Behind the battery of a toy quadcopter is an opening that a child opens with a fingernail and shuts with a fingertip, and this door closes it. Measured from the hinge axis, with the mouth's plane rising from it, the shell offers a hinge knuckle 8.4 mm long and 3 mm in diameter, with a 1.38 mm bore that is open below through a lipped slot; a recess 22.3 mm wide; and, over the mouth, a bridge whose inner edge is 13.3 mm from the axis and 0.3 mm outside the plane. Shut, the door must leave space for a mated connector 12 x 5.4 x 4.2 mm lying crosswise with a loop of lead at each end; open, it must swing half a turn out of the battery's way. We build 200,000 a year, for indoor use.

The connector needs depth, so the door is a dish, not a flat lid: 22 mm wide and 6.6 mm deep, with 1.1 mm walls. That leaves 19.8 mm inside for the connector and its loops.

It is one ABS moulding, hinge and latch included. A 1.4 mm bar between two lugs snaps into the 1.38 mm bore and turns there just tight, so there is no pin to fit or lose.

For the latch, two 1 mm slits free a tongue 3.6 mm wide. It runs up the back and over the top edge, long enough to bend without breaking. Its barb stands 0.8 mm above the door and hooks 0.5 mm behind the bridge. A shallow ramp lets a fingertip close it, and a steeper lead at the tip gets the nose under the bridge even when both mouldings are off size.

Two tabs beside the tongue guide the door into the mouth, and two 0.8 mm ridges give the nail a hold.

The part in build123d (millimetres):

```python
"""Battery door."""

import math
from functools import cache
from build123d import *

DRAFT = 1
HINGE_R = 1.5
KNUCKLE_LENGTH = 8.4
BAR_D = 1.4
DOOR_LUG_R, DOOR_LUG_WIDTH = 1.2, 2.4
DOOR_WIDTH, DOOR_HEIGHT, DOOR_DEPTH, DOOR_WALL, DOOR_GAP = 22, 13.05, 6.6, 1.1, 0.1
DOOR_DRAFT, DOOR_HEEL_R, DOOR_EDGE_R = 1.5, 2.6, 0.7
TONGUE_WIDTH, TONGUE_ROOT, SLIT = 3.6, 9.2, 1
BARB, BARB_RAMP, BARB_BACK, BARB_NOSE = 0.8, 18, 15, 1.7
BARB_LEAD, BARB_LEAD_RAMP, BARB_LAND = 0.8, 30, 0.5
NAIL_RIDGE_X, NAIL_RIDGE = 5.2, (4, 1, 0.8)
DOOR_TAB_X, DOOR_TAB = 7.7, (2.4, 1.1)


def lean(height, angle=DRAFT):
    return height * math.tan(math.radians(angle))


def door_dish(inset):
    """The door's body, its rim on the hinge plane and its hinge on the x axis; inset by a wall, it is the hollow."""
    bottom = HINGE_R + 0.2 + inset
    with BuildPart() as part:
        with BuildSketch(Plane.XZ.offset(DOOR_GAP)):
            with Locations((0, bottom)):
                Rectangle(DOOR_WIDTH - 2 * inset, DOOR_HEIGHT - inset - bottom, align=(Align.CENTER, Align.MIN))
        extrude(amount=DOOR_DEPTH - DOOR_GAP - inset, taper=DOOR_DRAFT)
        fillet(part.edges().group_by(Axis.Y)[0].sort_by(Axis.Z)[0], DOOR_HEEL_R - inset)
        if not inset:
            fillet(part.edges().group_by(Axis.Y)[0].sort_by(Axis.Z)[1:], DOOR_EDGE_R)
    return part.part


@cache
def door_skin():
    top, under, crest = DOOR_HEIGHT, DOOR_HEIGHT - DOOR_WALL, DOOR_HEIGHT + BARB
    with BuildPart() as part:
        add(door_dish(0))
        with BuildSketch(Plane.YZ, mode=Mode.PRIVATE) as lug:
            Circle(DOOR_LUG_R)
            with Locations((-DOOR_GAP, 0)):
                Rectangle(DOOR_LUG_R - DOOR_GAP, HINGE_R + 0.6, align=(Align.MAX, Align.MIN))
        for side in (1, -1):
            extrude(Pos(side * (KNUCKLE_LENGTH / 2 + 0.2)) * lug.sketch, amount=side * DOOR_LUG_WIDTH)
        Cylinder(BAR_D / 2, KNUCKLE_LENGTH + DOOR_LUG_WIDTH, rotation=(0, 90, 0))
        with BuildSketch(Plane.YZ):
            knee = crest - lean(BARB_NOSE - BARB_LEAD - DOOR_GAP, BARB_RAMP)
            nose = knee - lean(BARB_LEAD, BARB_LEAD_RAMP)
            Polygon((-0.5, under), (0.4, under), (BARB_NOSE, nose - BARB_LAND), (BARB_NOSE, nose), (BARB_NOSE - BARB_LEAD, knee), (DOOR_GAP, crest), (-DOOR_GAP, crest),
                    (-DOOR_GAP - lean(BARB + 0.1, BARB_BACK), top - 0.1), align=None)
        extrude(amount=TONGUE_WIDTH / 2, both=True)
        with Locations(*((side * DOOR_TAB_X, -DOOR_GAP, top) for side in (1, -1))):
            Box(*DOOR_TAB, DOOR_WALL, align=(Align.CENTER, Align.MIN, Align.MAX))
        width, thickness, height = NAIL_RIDGE
        with BuildSketch(Plane.YZ, mode=Mode.PRIVATE) as ridge:
            face, back = thickness - DOOR_DEPTH, 0.05 - DOOR_DEPTH
            Polygon((-0.3, under + 0.3), (-0.3, top - 0.03), (face, top + 0.04), (face, top + height), (back + 0.3, top + height), (back, under + 0.3), align=None)
        for side in (1, -1):
            extrude(Pos(side * NAIL_RIDGE_X) * ridge.sketch, amount=width / 2, both=True)
    return part.part


@cache
def door_slits():
    """The slits that free the latch tongue."""
    with BuildPart() as part:
        with BuildSketch(Plane.XZ):
            with Locations(*((side * (TONGUE_WIDTH + SLIT) / 2, TONGUE_ROOT + 4) for side in (1, -1))):
                SlotOverall(8, SLIT, rotation=90)
        extrude(amount=DOOR_DEPTH + 0.5)
    return part.part


with BuildPart() as part:
    add(door_skin())
    add(door_dish(DOOR_WALL), mode=Mode.SUBTRACT)
    add(door_slits(), mode=Mode.SUBTRACT)

result = part.part
```
